On the left flank of an indoor delivery robot, as seen from its front, a small lidar scans an upright plane forward, down and back, and needs a housing. Take x outward from the robot's centre plane, y rearward from the wheel axle, z from the floor. The lidar's axis lies along x at y 0, z 856; its body is 38 square from x 198 to 213, then 34 round to 229, and it looks out of the round part. The cabinet's side is about 193 out at that height and leans outward going up. It offers three seats at x 202 with 4.5 holes, at y/z -35/888, 35/904 and 6/897, reached from inside. The housing also holds a light pane, 81 to 91 x 20 x 1.5, on top. It must stay within x 255, where the robot's base ends, and below the cap at z 957 + 0.21y. Passers-by brush against it. Yearly need: 1,500.

What matters most is a clear view, so a slit from x 214 to 233 runs round the housing's underside, up to z 866 at front and back. That is 10 above the lidar's axis. The slit's ends slope both ways from the parting line, so the two mould halves form it by shutting on each other, without a slide.

I mould the housing in ABS, 2.5 thick, pulled sideways. Its outer face is at x 244, 11 inside the base's edge, so the base meets a wall first. The body tapers from the cabinet outward, and the edges round face and roof have a radius of 5, because people brush past.

Three bosses with brass M4 inserts meet the seats at 202 and are screwed from inside. The rim follows the cabinet's surface with 0.2 of play. A shallow recess in the sloping roof takes the light pane, with an opening under it for the LEDs.

CAD program (FreeCAD, mm):

```python
"""Left pod, seen from the robot's front. It is built as the right pod and mirrored, so outward is -x in the result; y and z are as in the brief."""

import math
import FreeCAD as App
import Part
from FreeCAD import Vector

WALL = 3
COVE = WALL / 2  # the radius of inside corners between moulded walls
DRAFT = 0.6
FAR = 400
FOOT_R, FOOT_Z = 238, 373
WAIST_Z, TOP_Z, HEIGHT = 671, 972, 1000
WAIST = (185, 175, 197)  # half width, depth before the axle, depth behind it
TOP = (199, 178, 220)
FULLNESS = (20, 7)  # of the front and the rear corners
FLARE = (1.25, 3.2, 1.1)  # how late side, front and back run out into the round foot
CROWN = (0.008, 0.02)
POD_X, POD_Z, POD_WALL, POD_SLOPE = 244, 850, 2.5, 0.24
POD_ROWS = ((188, 62.5, 78), (199, 60, 74), (202, 56, 68), (207, 53.5, 63), (POD_X, 46, 47))  # x, radius below, half length above
POD_ROOF_Z, POD_ROOF_FALL = 891, 1.2
POD_SLIT = (214, 233, 866, 50.3)  # from x, to x, up to z, y of the parting
POD_EDGE, POD_LENS, POD_LENS_X = 5, (86, 20), 221
INSERT_D, INSERT_L = 5, 5
POD_SEAT_X = 202
POD_SCREWS = ((-35, 888), (35, 904), (6, 897))
X, Y, Z = Vector(1, 0, 0), Vector(0, 1, 0), Vector(0, 0, 1)


def brick(x0, x1, y0, y1, z0, z1):
    return Part.makeBox(abs(x1 - x0), abs(y1 - y0), abs(z1 - z0), Vector(min(x0, x1), min(y0, y1), min(z0, z1)))


def rod(at, way, d, length, taper=0):
    """A cylinder from a point; with a taper in degrees it widens on its way."""
    if taper:
        return Part.makeCone(d / 2, d / 2 + length * math.tan(math.radians(taper)), length, at, way)
    return Part.makeCylinder(d / 2, length, at, way)


def under(shape, plane):
    """The part of a solid that lies below the xy plane of a placement."""
    above = Part.makeBox(2 * FAR, 2 * FAR, 2 * FAR, Vector(-FAR, -FAR, 0))
    return shape.cut(above.transformed(plane.toMatrix())).Solids[0]


def figure(points, radius=0):
    corners = [Vector(*p) for p in points]
    if not radius:
        return Part.Face(Part.makePolygon([*corners, corners[0]]))
    rounds = []
    for i, corner in enumerate(corners):
        u = (corners[i - 1] - corner).normalize()
        v = (corners[(i + 1) % len(corners)] - corner).normalize()
        half = u.getAngle(v) / 2
        reach = radius / math.tan(half)
        middle = corner + (u + v).normalize() * (radius / math.sin(half) - radius)
        rounds.append((corner + u * reach, middle, corner + v * reach))
    edges = []
    for (start, middle, end), following in zip(rounds, rounds[1:] + rounds[:1]):
        edges += [Part.Arc(start, middle, end).toShape(), Part.LineSegment(end, following[0]).toShape()]
    return Part.Face(Part.Wire(edges))


def through(points, y0, y1):
    """An outline in x and z, drawn out from y0 to y1."""
    return figure([(x, y0, z) for x, z in points]).extrude(Y * (y1 - y0))


def skin_point(angle, z):
    """The cabinet is a crowned square at waist and top, and runs out into a circle at its foot."""
    c, s = math.cos(math.radians(angle)), math.sin(math.radians(angle))
    back = s > 0
    r = (abs(c) ** FULLNESS[back] + abs(s) ** FULLNESS[back]) ** (-1 / FULLNESS[back])
    up, down = max(z - WAIST_Z, 0) / (TOP_Z - WAIST_Z), max(WAIST_Z - z, 0) / (WAIST_Z - FOOT_Z)
    size = [a + (b - a) * up for a, b in zip(WAIST, TOP)]
    x, y = size[0] * c * r * (1 - CROWN[0] * (s * r) ** 2), size[1 + back] * s * r * (1 - CROWN[1] * (c * r) ** 2)
    return Vector(x + (FOOT_R * c - x) * down ** FLARE[0], y + (FOOT_R * s - y) * down ** FLARE[1 + back], z)


def cabinet(inset=0):
    """The cabinet's outer body, or the room at a depth under its skin."""
    angles = [90.0 + 90 * quarter + a for quarter in range(4) for a in (0, 13, 25, 33, 38, 41.5, 45, 48.5, 52, 57, 65, 77)]
    sections = []
    for z in range(FOOT_Z - 10, HEIGHT, 44):
        points = []
        for a in angles:
            out = (skin_point(a + 0.5, z) - skin_point(a - 0.5, z)).cross(Z).normalize()
            lean = (skin_point(a, z + 5) - skin_point(a, z - 5)).dot(out) / 10
            points.append(skin_point(a, z) - out * (inset * math.hypot(1, lean)))
        curve = Part.BSplineCurve()
        curve.interpolate(Points=points, PeriodicFlag=True, Parameters=[*angles, angles[0] + 360])
        sections.append(Part.Wire([curve.toShape()]))
    return Part.makeLoft(sections, True, False, False, 8)


def pod_roof(x=POD_X, inset=0):
    """The pod's sloping top, with its origin at x."""
    along = Vector(0, 1, POD_SLOPE)
    normal = Vector(POD_ROOF_FALL, -POD_SLOPE, 1).normalize()
    origin = Vector(x, 0, POD_ROOF_Z + (POD_X - x) * POD_ROOF_FALL)
    return App.Placement(origin - normal * inset, App.Rotation(along, normal.cross(along), normal, "ZXY"))


def pod_body(rows, inset):
    sections = []
    for x, radius, half in rows:
        r, top = radius - inset, POD_ROOF_Z + (POD_X - x) * POD_ROOF_FALL
        wide = r + (half - radius) * (HEIGHT - POD_Z) / (top - POD_Z)
        lean = math.atan2(wide - r, HEIGHT - POD_Z)
        ends = [Vector(x, s * r * math.cos(lean), POD_Z - r * math.sin(lean)) for s in (1, -1)]
        sides = Part.makePolygon([ends[0], Vector(x, wide, HEIGHT), Vector(x, -wide, HEIGHT), ends[1]])
        sections.append(Part.Wire([*sides.Edges, Part.Arc(ends[1], Vector(x, 0, POD_Z - r), ends[0]).toShape()]))
    plane = pod_roof(inset=inset)
    body = under(Part.makeLoft(sections, True, True), plane)
    face = max(body.Faces, key=lambda f: f.CenterOfMass.x)
    roof = min(body.Faces, key=lambda f: abs(plane.inverse().multVec(f.CenterOfMass).z))
    eaves = [edge for edge in roof.Edges if rows[0][0] + 1 < edge.CenterOfMass.x < rows[-1][0] - 1]
    body = body.makeFillet(POD_EDGE - inset, [*face.Edges, *eaves])
    if inset:
        bend = [edge for edge in body.Edges
                if all(abs(p.x - rows[1][0]) < 0.01 for p in (edge.CenterOfMass, *(v.Point for v in edge.Vertexes)))]
        body = body.makeFillet(COVE, bend)
    return body


def pod_lens_outline(grow=0):
    long, high = POD_LENS[0] / 2 + grow, POD_LENS[1] / 2 + grow
    outline = figure([(-long + 1, -high), (long - 4, -high), (long + 4, high), (-long - 1, high)], 2)
    return outline.transformed(pod_roof(POD_LENS_X, 1).toMatrix())


def make_right_pod():
    x0, x1, top, parting = POD_SLIT
    pod = pod_body(POD_ROWS, 0)
    pod = pod.cut(pod_body([*((x - 1.2, *row) for x, *row in POD_ROWS[:-2]), POD_ROWS[-2], (POD_X - POD_WALL, 46.5, 48)], POD_WALL))
    pod = pod.cut(cabinet(-0.2))
    slit = through([(x0, 0), (x1, 0), (x1, top - 0.2), (x0, top + 0.2)], -FAR, FAR)
    for s in (-1, 1):  # the slit's ends are drafted both ways from the mould's parting
        slope = App.Placement(Vector((x0 + x1) / 2, s * parting, top), App.Rotation(Z, Vector(-0.02, -0.8 * s, 1)))
        slit = slit.fuse(under(brick(x0, x1, s * 45, s * 70, top - 10, top + 20), slope))
    pod = pod.cut(slit.removeSplitter())
    for y, z in POD_SCREWS:
        foot, deep = Vector(POD_SEAT_X, y, z), POD_X - POD_SEAT_X
        pod = pod.fuse(under(rod(foot, X, 8.5, deep - 2, DRAFT), pod_roof(inset=2)))
        pod = pod.cut(rod(foot, X, INSERT_D, INSERT_L))
        pod = pod.cut(under(rod(foot, X, 4.6, deep - WALL, -0.8), pod_roof(inset=WALL)))
    pod = pod.cut(pod_lens_outline(1).extrude(X * 5))
    return pod.cut(pod_lens_outline(-4).extrude(X * -4))


part = make_right_pod()

result = part.mirror(Vector(0, 0, 0), X)
Part.show(result)
```
